Please design the seat for the upper bearing of a 24,000 rpm vacuum pump. It must also keep oil from the rotor just above.

Zero is the motor column's top face: 78 mm mouth, 94 mm outside, four M4 threads on 86 mm, whose screws have 0.5 mm lock washers under their heads.

The bearing sits in a steel sleeve, 47 mm outside, from −3 to +16.5 mm. The sleeve floats in two rubber rings of 2 mm cord and may move 0.1 mm sideways. A spring pushes it up with 70 N, against a rubber ring 42 to 45 mm across that needs the sleeve's top 0.3 mm from the seat.

On the shaft, a 33 mm oil-throwing disc ends at +16.5 mm, and its 22 mm hub continues to the rotor. The rotor's hollow is 100 mm wide up to +13 mm, then 65 mm up to +25 mm.

Parts reach 100 °C. We build 300 pumps a year.

The seat is a flanged cup turned upside down over the bearing, in 6061-T6. It is turned.

Its bore is 47.2 mm, which gives the sleeve its 0.1 mm of travel. Two grooves, 50.4 mm in diameter, leave 1.7 mm for the 2 mm rubber, a 15% squeeze. The bore ends 0.3 mm above the sleeve, on a shoulder that takes the 70 N through the rubber ring.

A 35 mm recess above it leaves the disc 1.5 mm under the roof. The roof closes round the hub with 0.4 mm of radial gap, four times the bearing's travel, so it should not rub. Two grooves in that bore make it a labyrinth against oil.

The boss is 57 mm wide and ends at +23.5 mm, 4 mm and 1.5 mm clear of the rotor. The M4 heads on the 6 mm flange stay 2.5 mm below the rotor's step. A 3 mm spigot centres the seat in the column.

The part in build123d (millimetres):

```python
"""Upper seat. Its roof closes the oil room with a labyrinth round the thrower's hub.
Height 0 is the foot of the spigot, 3 mm below the column's top face"""

from collections import namedtuple
from build123d import *

SLIP = 0.08
EDGE = 0.5
CLEAR = {3: 3.4, 4: 4.5, 5: 5.5, 6: 6.6, 8: 9}
Tap = namedtuple("Tap", "d depth")
SEAT_PLAY = 0.2
DAMPER_GROOVE = (2.5, 1.7)
TOP_DAMPERS = (3.5, 9)
SLEEVE_PLAY = 0.3
Z_TOP_BEARING = 240
Z_COLUMN_TOP = 243
COLUMN_D = 94
COLUMN_MOUTH = 78
TOP_PCD = 86
TOP_TAP = Tap(4, 10)
TOP_T = 6
TOP_BOSS = 57
TOP_H = 26.5
OIL_ROOM = 35
OIL_ROOM_H = 21
SLEEVE_D = 47
SLEEVE_H = 19.5
THROWER_HUB = 22
LABYRINTH_GAP = 0.4
LABYRINTH_GROOVE = 1.1
LABYRINTH = (22.1, 24.3)
TOP_AT = PolarLocations(TOP_PCD / 2, 4, 45).locations
DOWN = (Align.CENTER, Align.CENTER, Align.MAX)


def half_section(*corners):
    """A sketch to revolve, from (diameter, height) corners."""
    with BuildSketch(Plane.XZ) as sketch:
        with BuildLine():
            Polyline([(d / 2, z) for d, z in corners], close=True)
        make_face()
    return sketch.sketch


def ring(bore, d, z, height, mode=Mode.ADD):
    revolve(half_section((bore, z), (d, z), (d, z + height), (bore, z + height)), Axis.Z, mode=mode)


def recess(bore, d, z, height):
    ring(bore, d, z, height, Mode.SUBTRACT)


def rims(piece, *circles):
    """The round edges at these (diameter, height)."""
    return [edge for edge in piece.edges().filter_by(GeomType.CIRCLE) for d, z in circles
            if abs(edge.radius - d / 2) < 0.005 and (edge.arc_center - Vector(0, 0, z)).length < 0.005]


def drilled(places, d, depth, face):
    with Locations([face * place for place in places]):
        Cylinder(d / 2, depth, align=DOWN, mode=Mode.SUBTRACT)


def above(z):
    return Pos(0, 0, z)


def damper_grooves(d, heights):
    """The bearings are carried on rubber only, so the rotor passes its critical speeds on the way up"""
    width, depth = DAMPER_GROOVE
    for z in heights:
        recess(0, d + 2 * depth, z - width / 2, width)


flange, bore = Z_COLUMN_TOP - Z_TOP_BEARING, THROWER_HUB + 2 * LABYRINTH_GAP
with BuildPart() as seat:
    ring(bore, TOP_BOSS, 0, TOP_H)
    ring(bore, COLUMN_MOUTH - SLIP, 0, flange)
    ring(bore, COLUMN_D, flange, TOP_T)
    recess(0, SLEEVE_D + SEAT_PLAY, 0, SLEEVE_H + SLEEVE_PLAY)
    recess(0, OIL_ROOM, 0, OIL_ROOM_H)
    damper_grooves(SLEEVE_D, TOP_DAMPERS)
    for z in LABYRINTH:
        recess(0, bore + 2 * LABYRINTH_GROOVE, z, LABYRINTH_GROOVE)
    chamfer(rims(seat, (COLUMN_MOUTH - SLIP, 0), (SLEEVE_D + SEAT_PLAY, 0), (TOP_BOSS, TOP_H)), EDGE)
    drilled(TOP_AT, CLEAR[TOP_TAP.d], TOP_T, above(flange + TOP_T))

result = seat.part
```
